The bottom of a sealed, gas-filled switchgear tank that hangs outdoors on a pole. Measure from the tank's centre, x to the sides, y to the rear.

- The stainless walls stand on it and are welded all round. Their outer faces lie at x = ±250 and y = ±230 mm, with 8 mm corner radii.
- Two foot channels are welded underneath. Their top flanges cover x = 168 to 210 mm on each side, over the full depth.
- Three pole units are fixed on top, at x = ±188 and y = -135, 0 and 135 mm.
- Gas pressure reaches 0.2 bar.
- No gas may leak for the life of the tank. Rain and road salt reach the underside, and fitters handle its edge.
- 1,000 a year.

The floor is a plain plate, 500 x 460 mm with 8 mm corners, flush with the walls so that the seam runs round one continuous edge. I use stainless 304: it welds to the walls and stands up to rain. Road salt can still pit it, most of all in the crevices above the feet's flanges. So the underside must be painted, and the flanges welded all round to keep salt water out.

Pressure sets the thickness. Between the feet the floor spans 336 mm. For a strip 1 mm wide, 0.02 MPa gives 0.02 x 336² / 12 = 188 N mm if the feet hold it rigidly, and half as much again if they don't. At 3 mm that is 125 to 188 MPa, below the yield of about 205. At 2 mm it would be 282 or more, so it would stay bent.

There are no holes. The pole fixings can be welded on top, above the feet, so nothing needs a seal. The plate is laser cut with no bends. Its lower edge, the one that hands meet, is broken by 0.3 mm before painting.

The model, in build123d:

```python
"""Floor. Its upper edge lies in the walls' seam."""

from build123d import *

EDGE_BREAK = 0.3  # of sheet too large or too limp for the tumbler: its open cut edges are brushed before it is coated
TANK_X, TANK_Y, TANK_R, WALL = 250, 230, 8, 3  # half width, half depth, corner, sheet


def panel(w, h, r=0, at=(0, 0), plane=Plane.XY, turn=0):
    with BuildSketch(plane) as sketch:
        with Locations(at):
            if r == h / 2:
                SlotOverall(w, h, rotation=turn)
            elif r:
                RectangleRounded(w, h, r, rotation=turn)
            else:
                Rectangle(w, h, rotation=turn)
    return sketch.sketch


def cut_floor():
    with BuildPart() as floor:
        extrude(panel(2 * TANK_X, 2 * TANK_Y, TANK_R), WALL)
    return floor.part


blank = cut_floor()
with BuildPart() as floor:
    add(blank)
    chamfer(floor.edges().group_by(Axis.Z)[0], EDGE_BREAK)

result = floor.part
```
